Design the end flange of a vacuum pump's foreline. It bolts to a flat, smooth host face, 40 mm square, with four M5 screws on a 27 mm square round the pipe's axis. The host has no groove, so the seal has to be housed on our side.

Behind it comes a 20 × 1.5 mm stainless tube that ends 4.5 mm behind the sealing face. That joint is permanent and helium tight. The line holds rough vacuum with traces of silicone oil, and is undone at each service. We make 400 pumps a year with one flange each.

The host's screws and the seal share a small square, so I lay it out from the middle. The bore is 17 mm, as in the tube. The O-ring groove runs from 21.5 to 28.1 mm diameter, which leaves 2.2 mm of wall inside it and 2.3 mm to the 5.5 mm screw holes. A 38 mm square then keeps 2.75 mm outside the holes.

A 21 × 2.5 mm ring stretches slightly over the inner wall, so it stays put when the flange is open, and vacuum pulls it the same way. The groove is 1.9 mm deep for a squeeze of 24%.

The plate is 6.5 mm thick. A socket 2 mm deep in the back takes the tube and still leaves 2.6 mm of depth between socket and groove. It is milled from 304L, which suits the weld.

The model, in build123d:

```python
"""Outlet flange."""

from build123d import *

PIPE_PLAY = 0.3
M5_CLEAR = 5.5
GLAND_W = 3.3
GLAND_DEEP = 1.9
PORT_SEAL = 21.5
PIPE_D = 20
PIPE_WALL = 1.5
PORT_W, PORT_T, PORT_CORNER = 38, 6.5, 2
SOCKET = 2
PORT_PITCH = 27
PIPE_BORE = PIPE_D - 2 * PIPE_WALL


def section(points):
    """Half section through (radius, z) points, to be revolved."""
    with BuildSketch(Plane.XZ) as sketch:
        with BuildLine():
            Polyline(*points, close=True)
        make_face()
    return sketch.sketch


def disc(d, z0, z1, mode=Mode.ADD):
    with Locations((0, 0, (z0 + z1) / 2)):
        Cylinder(d / 2, abs(z1 - z0), mode=mode)


def bore(d, z0, z1):
    disc(d, z0, z1, Mode.SUBTRACT)


def gland(d, z):
    """Section of an O-ring groove in a face; vacuum draws the ring onto its inner wall."""
    r = d / 2
    return section([(r, z), (r + GLAND_W, z), (r + GLAND_W, z - GLAND_DEEP), (r, z - GLAND_DEEP)])


with BuildPart() as p:
    with BuildSketch():
        RectangleRounded(PORT_W, PORT_W, PORT_CORNER)
    extrude(amount=-PORT_T)
    Hole(PIPE_BORE / 2)
    bore(PIPE_D + PIPE_PLAY, -PORT_T, SOCKET - PORT_T)
    revolve(gland(PORT_SEAL, 0), mode=Mode.SUBTRACT)
    with GridLocations(PORT_PITCH, PORT_PITCH, 2, 2):
        Hole(M5_CLEAR / 2)

result = p.part
```
